This is the main part of a drone's slide-in battery case. Datum: hull centre on the seam, z up, insertion toward -y.

- Contents, lowered in from above: six cells, each 44 x 136 x 7.3 mm, lying flat; they may swell by a tenth. In front of them stand a 0.8 mm sheet and two 1.6 mm boards, 44 x 45.2 mm, 5 mm apart. A 6.5 mm foam pad is squeezed between cells and lid, and a 1 mm one behind the cells.
- The front board carries a forward plug, 15.6 x 8.2 mm, centred at x = 0, z = -20.3.
- The hull gives rails at x = ±15, z = -32.3, a front stop near y = -48, 48.2 mm between low guides and 49.2 mm higher up, and a ceiling at z = 20.2.
- A lid closes it for good.
- A tail piece is screwed on behind y = 104, at x = ±16, z = 6 and -21, with 2.9 x 9.5 mm tapping screws; its seats, 1.6 mm thick, lie at y = 113. Three thin leads pass to it at x = 18.3, just under the lid.
- The battery weighs 0.7 kg and lands at 3 g.
- UL 94 V-0; 6,000 a year.

V-0 and a deep box with many seats lead to moulded PC-ABS V0. The wall is 1.3 mm, since the width between the guides has to hold 44 mm cells.

The sides have 0.5° of draft. The inside is 45.4 mm wide at the rim and still 44.5 mm at the floor, so the cells go all the way down. The rim lies 5.4 mm over the stack, more than the 4.4 mm of swelling; the foam between is then squeezed to 1 mm.

Ribs at the sides stop the rear board, and with it the cells, in a landing; short pairs of ribs hold the front board. A slot from the rim down to the plug lets the whole soldered stack drop in.

Four bosses, 9 mm long, stand on the rear face, formed by a slide. Their holes end at the wall, and the 9.5 mm screws, which pass through 1.6 mm of the tail, stop 1.1 mm short of that. A 13 mm screw could pierce the wall and touch a cell, so no longer screw than 9.5 mm may be used. The rim is moulded with small ridges that melt when the lid is welded on by ultrasound.

The model, in OpenSCAD:

```openscad
// Battery tray, drawn as it is after welding. With welded = false it is drawn as moulded, with the ridges on its rim that melt into the lid.

$fn = 96;
eps = 0.01;
thin = 0.001;  // plates that span a hull

DRAFT = 1;
BOSS_DRAFT = 0.7;
LARGE_PILOT = 2.3;
LARGE_BOSS = 6;
MOUTH = 104;
BOARD_T = 1.6;
POWER_Z = -26;
XT60_SIZE = [15.6, 8.2];
PACK_HALF = 24;
PACK_FRONT = -48;
PACK_BOTTOM = -32.3;
PACK_TOP = 19.5;  // 5.4 over the cells lets them swell by a tenth
PACK_WALL = 1.3;
PACK_DRAFT = 0.5;
PACK_RIM = PACK_TOP - PACK_WALL;
PACK_FACE = 21;
WELD_RIDGE = [0.6, 0.45];  // foot and height of the energy directors
WELD_BED = [1.4, 0.1];     // width and depth of the bed that their melt fills
CELL_FRONT = -34.4;
INSULATOR_T = 0.8;
PACK_BOARD_GAP = 5;
PLUG_Z = POWER_Z + BOARD_T + XT60_SIZE[1] / 2;
TAIL_SCREWS = [for (x = [16, -16], z = [6, -21]) [x, z]];
TAIL_BOSS = 9;

PACK_LENGTH = MOUTH - PACK_FRONT;
PACK_MIDDLE = (MOUTH + PACK_FRONT) / 2;
PACK_FLOOR = PACK_BOTTOM + PACK_WALL;
PLUG_SLOT = XT60_SIZE[0] + 0.6;
PLUG_SILL = PLUG_Z - XT60_SIZE[1] / 2 - 0.2;
TAB_BOARD_Y = CELL_FRONT - INSULATOR_T;  // of each board, the face toward the cells
PACK_BOARD_Y = TAB_BOARD_Y - BOARD_T - PACK_BOARD_GAP;
TAIL_SEAT = MOUTH + TAIL_BOSS;
GAUGE_LEAD_X = 18.3;
GAUGE_NOTCH = [4.4, 3];

welded = true;

depth = PACK_RIM - PACK_BOTTOM;
rib_x = PACK_HALF - PACK_WALL - 1.2;
side = PACK_HALF - PACK_WALL / 2;
ends = [PACK_FRONT + PACK_WALL / 2, MOUTH - PACK_WALL / 2];

seam = concat(
    [for (hand = [1, -1]) [[hand * side, ends[0] + 2], [hand * side, ends[1] - 2]]],
    [for (hand = [1, -1]) [[hand * (PLUG_SLOT / 2 + 1), ends[0]], [hand * (side - 2), ends[0]]]]
);

// A boss or a hole along z, of diameter d at z = 0, which widens by the draft. It starts early by over.
module post(d, length, draft = 0, over = 0) {
    translate([0, 0, -over])
        cylinder(r1 = d / 2 - over * tan(draft), r2 = d / 2 + length * tan(draft), h = length + over);
}

// A cored hole for a screw, which narrows as it goes in.
module pilot(d, length) {
    post(d + 0.05, length, -BOSS_DRAFT, eps);
}

module plate(width, height, radius, thickness) {
    linear_extrude(thickness)
        offset(r = radius)
            square([width - 2 * radius, height - 2 * radius], center = true);
}

// A rectangle drawn out along z and narrowing by the draft. It starts early by over.
module block(width, height, length, draft = 0, radius = 0, over = 0) {
    shrink = length * tan(draft);
    hull() {
        translate([0, 0, -over])
            plate(width, height, radius, over + thin);
        translate([0, 0, length - thin])
            plate(width - 2 * shrink, height - 2 * shrink, radius, thin);
    }
}

// Hangs its children from the rim, pointing down.
module from_rim(x, y) {
    translate([x, y, PACK_RIM]) mirror([0, 0, 1]) children();
}

module at_tail_screws() {
    for (s = TAIL_SCREWS)
        translate([s[0], TAIL_SEAT, s[1]]) rotate([90, 0, 0]) children();
}

module plug_slot(play) {
    from_rim(0, PACK_FRONT)
        block(PLUG_SLOT + 0.7 - play, 8, PACK_RIM - PLUG_SILL, PACK_DRAFT, over = eps);
}

module tray_body() {
    from_rim(0, PACK_MIDDLE)
        block(2 * PACK_HALF, PACK_LENGTH, depth, PACK_DRAFT, 2.5);
    // the flat face on which the tail's bosses stand
    translate([-PACK_FACE, MOUTH - 1, PACK_BOTTOM])
        cube([2 * PACK_FACE, 1, depth]);
}

module tray() {
    difference() {
        union() {
            difference() {
                tray_body();
                from_rim(0, PACK_MIDDLE)
                    block(2 * (PACK_HALF - PACK_WALL), PACK_LENGTH - 2 * PACK_WALL, depth - PACK_WALL, PACK_DRAFT, 1.2, eps);
            }
            // a groove for the battery board in each side, and a rib that stops the tab board and the cells behind it
            for (hand = [1, -1]) {
                for (y = [PACK_BOARD_Y + 0.9, PACK_BOARD_Y - BOARD_T - 0.9])
                    translate([hand * rib_x, y, PACK_FLOOR - 0.2])
                        block(3, 1.6, 12, PACK_DRAFT);
                translate([hand * rib_x, TAB_BOARD_Y - BOARD_T - 1.05, PACK_FLOOR - 0.2])
                    block(3.6, 2, 40, PACK_DRAFT);
            }
            at_tail_screws() post(LARGE_BOSS - 0.4, TAIL_BOSS + eps, DRAFT);
        }
        at_tail_screws() pilot(LARGE_PILOT, TAIL_BOSS);
        plug_slot(0);
        from_rim(GAUGE_LEAD_X, MOUTH)
            block(GAUGE_NOTCH[0], 8, GAUGE_NOTCH[1], DRAFT, over = eps);
    }
}

// Draws a section out along a line at height z.
module along(line, z) {
    way = line[1] - line[0];
    translate([line[0][0], line[0][1], z])
        rotate([0, 0, atan2(way[1], way[0])])
            rotate([90, 0, 90])
                linear_extrude(norm(way)) children();
}

// The piece as moulded: along each line an energy director for the ultrasonic weld stands in a shallow bed.
module with_ridges(lines, z) {
    foot = WELD_RIDGE[0];
    height = WELD_RIDGE[1];
    bed = WELD_BED[0];
    difference() {
        children();
        for (line = lines)
            along(line, z - WELD_BED[1])
                translate([-bed / 2, 0]) square([bed, 1]);
    }
    for (line = lines)
        along(line, z - WELD_BED[1])
            polygon([[-foot / 2, -eps], [foot / 2, -eps], [foot / 2, 0], [0, height], [-foot / 2, 0]]);
}

if (welded)
    tray();
else
    with_ridges(concat(seam, [[[2 - side, ends[1]], [GAUGE_LEAD_X - GAUGE_NOTCH[0], ends[1]]]]), PACK_RIM)
        tray();
```
